Please design the check valve for the purge ports of a wafer pod. It lets nitrogen through while the pod is docked and must close by itself afterwards, whichever way up the pod is carried.

It sits on a flat plastic web, 1.6 mm thick, inside a ring of 18.4 mm bore. The web has a 3 mm hole in its centre and six 3 mm gas holes on an 8.6 mm circle. From each face of the web, 3.2 mm is free. The same valve goes on top of the web in the two inlets and underneath it in the two outlets.

The supply gives 3 kPa. An inlet and an outlet lie in series, so each valve has about 1.5 kPa to open it, and passes 2.5 l/min. The pod is washed in deionised water and dried at 70 °C, and metal is ruled out. Yearly need: 80,000.

Closing in any position rules out a valve that falls shut, and a ball with a spring would want metal. A rubber umbrella is valve and spring in one. FKM keeps its spring at 70 °C and passes little nitrogen.

The skirt is 15 mm across and 0.8 mm thick. Its rim is moulded 0.25 mm lower than the web's face, so it is always bent a little and presses. I estimate that it opens at 0.5 kPa, to be tested. The skirt's own weight matters little: 0.0026 N over 150 mm² is 17 Pa.

The rim touches with a flat only 0.4 mm wide, about 1.1 mm outside the gas holes. The stem, 3.1 mm thick, fills the 3 mm hole, and a 4.2 mm barb behind the web holds it. The barb's tip is 1.5 mm long and the web 1.6 mm thick, so with the tip alone nothing would come out behind to grip, and a push only swells the rubber in the hole. The tip therefore runs on into a tail 2.8 mm thick and 12 mm long, which passes the hole freely. When the barb meets the hole, over 10 mm of tail stands out behind the web, and pliers pull the barb through by it. The tail is then cut off about 2 mm from the web, within the 3.2 mm that is free. The program draws the valve as moulded, with the whole tail.

The piece is compression moulded and parted at the skirt's top, away from the rim. The barb is soft enough to strip out. The tail's cavity is vented at its end, so that the rubber fills it.

CAD program (OpenSCAD, mm):

```openscad
// Umbrella valve. Check valve: its skirt lifts at about 5 mbar and springs shut. Its barbed stem is pulled through the seat.

$fn = 96;

WEB_T = 1.6;
STEM_R = 1.5;
SKIRT_R = 7.5;
SKIRT_Z = 0.5;
SKIRT_T = 0.8;
SKIRT_PRESS = 0.25;  // the umbrella's rim is drawn into the web by SKIRT_PRESS
TAIL_R = 1.4;
TAIL_L = 12;  // the tail pulls the barb through, and is cut off 2 from the web after fitting

under = SKIRT_Z;
stem = STEM_R + 0.05;

module umbrella() {
    rotate_extrude()
        polygon([
            [0, -WEB_T - 1.5 - TAIL_L],
            [TAIL_R, -WEB_T - 1.5 - TAIL_L],
            [TAIL_R, -WEB_T - 1.5],
            [2.1, -WEB_T],
            [stem, -WEB_T],
            [stem, 0],
            [2, 0],
            [2, under],
            [SKIRT_R - 1, under],
            [SKIRT_R - 0.6, -SKIRT_PRESS],
            [SKIRT_R - 0.2, -SKIRT_PRESS],
            [SKIRT_R, under],
            [SKIRT_R, under + SKIRT_T],
            [0, under + SKIRT_T]
        ]);
}

umbrella();
```
